- Toothed wheel at each end of a robot's track belt. Two drive, two idle, all alike; 240 a year.
- Distances run outward from the side frame.
- Belt: T10, 85 wide, centred at 67, on 36 teeth, with a K13 guide rib inside (13 wide, 6.5 high).
- Shaft flange: face at 59, diameter 54, with a 24.95 pilot 4 long and four M6 threads on a 41 circle. Four pressed-in steel sleeves, 10.08 x 12, go round those screws.
- Bearing housing inside the wheel: diameter 54 up to 49. Its four M5 screws, on a 63 circle at 60, 120, 240 and 300 degrees with heads up to 17, must be reachable with the wheel on.
- Belt flanges on both faces: bore 88, outside 120, four M3 on a 100 circle.
- Outer cap: 77.4 x 3, two M3 on a 66 circle.
- Peak torque 25 N m. Wet, sun, grit.

240 wheels a year do not pay for a mould, so the wheel is turned from acetal rod and hobbed. Acetal cuts cleanly, does not rust and runs well against a polyurethane belt. Sun makes plain acetal chalk and crack, so the rod must be a UV-stabilised grade.

The body is 86 wide, half a millimetre more than the belt each side, and 112.75 over the teeth. A groove takes the guide rib with 0.25 mm of play at each flank. The 12 mm web bears on the shaft flange and lies within 2 mm of the belt's middle, so belt pull hardly tilts it. At the peak each sleeve carries 25 / (4 x 0.0205) = 305 N, only 2.5 MPa on the acetal.

Inside, an 88 mm dish swallows the bearing housing. Outside, a 54 mm recess 11 deep hides the screw heads under the cap. Four 5.5 mm holes in the web let a key through to the housing's screws. The rim keeps 9 mm under the teeth, enough for the flanges' M3 threads.

The model, in CadQuery:

```python
"""Wheel. A 36-tooth T10 pulley with a groove for a K13 guide rib. z = 0 is its inner face, 24 out from the side frame; z points outward."""

import math
import cadquery as cq

PITCH = {3: 0.5, 4: 0.7, 5: 0.8, 6: 1, 8: 1.25}
BEARING = {"6001": (12, 28, 8), "6004": (20, 42, 12), "6005": (25, 47, 12)}  # bore, outside, width
BELT_PITCH = 10
WHEEL_TEETH = 36
PITCH_R = WHEEL_TEETH * BELT_PITCH / (2 * math.pi)
BELT_LAND_R = PITCH_R - 0.9
GUIDE_W, GUIDE_H, GUIDE_FLANK, GUIDE_PLAY, GUIDE_FLOOR_PLAY = 13, 6.5, 19, 0.25, 0.5  # K13 guide rib inside the belt, and its room in the wheel
GUIDE_TIP_R = BELT_LAND_R - GUIDE_H
HUB_BOLTS = [(31.5 * math.cos(math.radians(a)), 31.5 * math.sin(math.radians(a))) for a in (60, 120, 240, 300)]
SHAFT_FLANGE_AT = 51
SHAFT_FLANGE_T = 8
WHEEL_AT, WHEEL_W, WHEEL_D, WHEEL_DISH_D, WHEEL_WEB_T, WHEEL_BOLT_R = 24, 86, 112.75, 88, 12, 20.5
WHEEL_WEB_AT = SHAFT_FLANGE_AT + SHAFT_FLANGE_T - WHEEL_AT
WHEEL_SLEEVE_D = 10
WHEEL_RECESS_D, WHEEL_RECESS_L, HUB_CAP_D, HUB_CAP_T, HUB_CAP_SCREW_R = 54, 11, 78, 3, 33
KEY_HOLE = 5.5
HUB_CAP_AT = WHEEL_WEB_AT + WHEEL_WEB_T + WHEEL_RECESS_L
WHEEL_GAP = [(53.25, 1.45), (53.6, 1.8), (57.2, 3.5)]  # half a T10 tooth gap: radius, half width
RIM_SCREW_R = 50
RIM_SCREW_TURN = 45
RIM_TAP_L = 8


def polar(r, angle):
    return r * math.cos(math.radians(angle)), r * math.sin(math.radians(angle))


def at(x, y, z, way=(0, 0, 1)):
    """A place whose z axis points along way, up or down; its x axis lies toward +x."""
    return cq.Location(cq.Plane((x, y, z), (1, 0, 0), way))


def turned(*corners):
    """A round piece about z, its half section through corners (diameter, z) or (diameter, z, chamfer)."""
    places = [cq.Vector(c[0] / 2, c[1]) for c in corners]
    points = []
    for i, corner in enumerate(corners):
        here = places[i]
        if len(corner) == 3:
            for other in (places[i - 1], places[(i + 1) % len(places)]):
                points.append(here + (other - here).normalized() * corner[2])
        else:
            points.append(here)
    return cq.Workplane("XZ").polyline(points).close().revolve(360, (0, 0, 0), (0, 1, 0))


def tap_drill(d, pitch):
    return round((d - pitch) * 20) / 20


def drilled_depth(depth, pitch):
    return depth + 1.5 * pitch + 0.2


def tapped(d, depth, pitch=None):
    """What a blind tapped hole takes away below z = 0: thread, tap drill and its point."""
    pitch = pitch or PITCH[d]
    core, floor = tap_drill(d, pitch), -drilled_depth(depth, pitch)
    return turned((0, 1), (d, 1), (d, -depth), (core, -depth), (core, floor), (0, floor - 0.3 * core))


def ring_of(count, r, start=0):
    return [polar(r, start + 360 * k / count) for k in range(count)]


WHEEL_BOLTS = ring_of(4, WHEEL_BOLT_R, 45)
RIM_SCREWS = ring_of(4, RIM_SCREW_R, RIM_SCREW_TURN)
HUB_CAP_SCREWS = ring_of(2, HUB_CAP_SCREW_R)


def guide_half(r, play=0):
    """Half the guide rib's width, r from the wheels' axes."""
    return GUIDE_W / 2 + play - (BELT_LAND_R - r) * math.tan(math.radians(GUIDE_FLANK))


def guide_groove(d, belt_r, middle):
    """The corners (diameter, z) of the rib's groove in a wheel of diameter d, whose rim lies belt_r from its axis; middle is the groove's z."""
    floor = GUIDE_TIP_R - GUIDE_FLOOR_PLAY
    half = [(d + 2, guide_half(belt_r + 1, GUIDE_PLAY)), (d - 2 * (belt_r - floor), guide_half(floor, GUIDE_PLAY))]
    return [(size, middle + w) for size, w in half] + [(size, middle - w) for size, w in reversed(half)]


WHEEL_GROOVE = guide_groove(WHEEL_D, WHEEL_D / 2, WHEEL_W / 2)


def wheel_blank(d):
    pilot, web_top, dish = BEARING["6005"][0], WHEEL_WEB_AT + WHEEL_WEB_T, HUB_CAP_AT + HUB_CAP_T
    return turned((WHEEL_DISH_D, 0), (d, 0), (d, WHEEL_W), (WHEEL_DISH_D, WHEEL_W), (WHEEL_DISH_D, dish, 4), (HUB_CAP_D, dish, 0.5), (HUB_CAP_D, HUB_CAP_AT), (WHEEL_RECESS_D, HUB_CAP_AT),
                  (WHEEL_RECESS_D, web_top), (pilot, web_top), (pilot, WHEEL_WEB_AT, 0.5), (WHEEL_DISH_D, WHEEL_WEB_AT, 2))


RIM_TAPS = [at(x, y, z, (0, 0, way)) for z, way in ((0, -1), (WHEEL_W, 1)) for x, y in RIM_SCREWS]
HUB_CAP_TAPS = [at(x, y, HUB_CAP_AT) for x, y in HUB_CAP_SCREWS]

tooth_gap = (
    cq.Workplane("XY")
    .polyline([(r, -w) for r, w in WHEEL_GAP] + WHEEL_GAP[::-1])
    .close()
    .extrude(WHEEL_W)
    .val()
)
tooth_gaps = cq.Workplane("XY").polarArray(0, 0, 360, WHEEL_TEETH).eachpoint(lambda loc: tooth_gap.moved(loc), True)

tap = tapped(3, RIM_TAP_L).val()
taps = cq.Workplane("XY").pushPoints(RIM_TAPS + HUB_CAP_TAPS).eachpoint(lambda loc: tap.moved(loc), True)

bolt_holes = cq.Workplane("XY").pushPoints(WHEEL_BOLTS).circle(WHEEL_SLEEVE_D / 2).extrude(WHEEL_W)
key_holes = cq.Workplane("XY").pushPoints(HUB_BOLTS).circle(KEY_HOLE / 2).extrude(WHEEL_W)

result = (
    wheel_blank(WHEEL_D)
    .cut(tooth_gaps)
    .cut(turned(*WHEEL_GROOVE))
    .cut(bolt_holes)
    .cut(key_holes)
    .cut(taps)
)
```
